- Stops 42 L of petrol from surging sideways in a boat's tank. Ten a year.
- Stands fore and aft on the tank's centreline.
- Tank, inside: 400 mm long, 426 wide, 270 high, with floor and cover of 3 mm 5052. The cover's top corners at front and back have an inside bend radius of 4 mm.
- Filler on one side of the baffle, fuel pump on the other, with its inlet near the floor.
- Both halves must fill, breathe and drain together.
- The tank's sides are still open when this piece goes in.
- Slams of 3 g, rolling up to 1 g.

Surge is slowed by a wall with few openings, but this wall also parts the filler from the pump. So I choose where the openings lie.

A half hole at the floor lets the last petrol reach the pump. A half hole at the top lets air across while filling. Two full holes at mid height, 100 mm from the middle each way, level the halves. All are 60 mm across. Together they open about 8% of the wall, which passes a filler's flow and still holds back a wave.

The sheet is 3 mm 5052, the same as the tank, so the welds join equal thicknesses and no second metal stands in the fuel. Half the fuel, 16 kg, pushes with only 160 N at 1 g. Welded to floor and cover, the wall also ties the two together in a slam.

It is laser-cut to 399.6 x 269.8 mm to slip in, with the upper corners rounded to 4 mm for the cover's bends.

The model, in OpenSCAD:

```openscad
// Tank baffle. Welded to floor and cover through the tank's open sides.
// Drawn lying down: x runs along the tank, y up from its floor.

$fn = 96;

T_SIDE = 3;
BEND_R = 4;
TANK_L = 400;
TANK_H = 270;

// Round holes, to be cut from an outline
module holes(diameter, points) {
    for (p = points)
        translate(p) circle(d = diameter);
}

// Plate with its two top corners rounded
module outline(length, height, r) {
    hull() {
        translate([-length / 2, 0]) square([length, height - r]);
        for (side = [-1, 1])
            translate([side * (length / 2 - r), height - r]) circle(r = r);
    }
}

linear_extrude(height = T_SIDE)
    difference() {
        outline(TANK_L - 0.4, TANK_H - 0.2, BEND_R);
        holes(60, [[0, 0], [0, TANK_H], [TANK_L / 4, TANK_H / 2], [-TANK_L / 4, TANK_H / 2]]);
    }
```
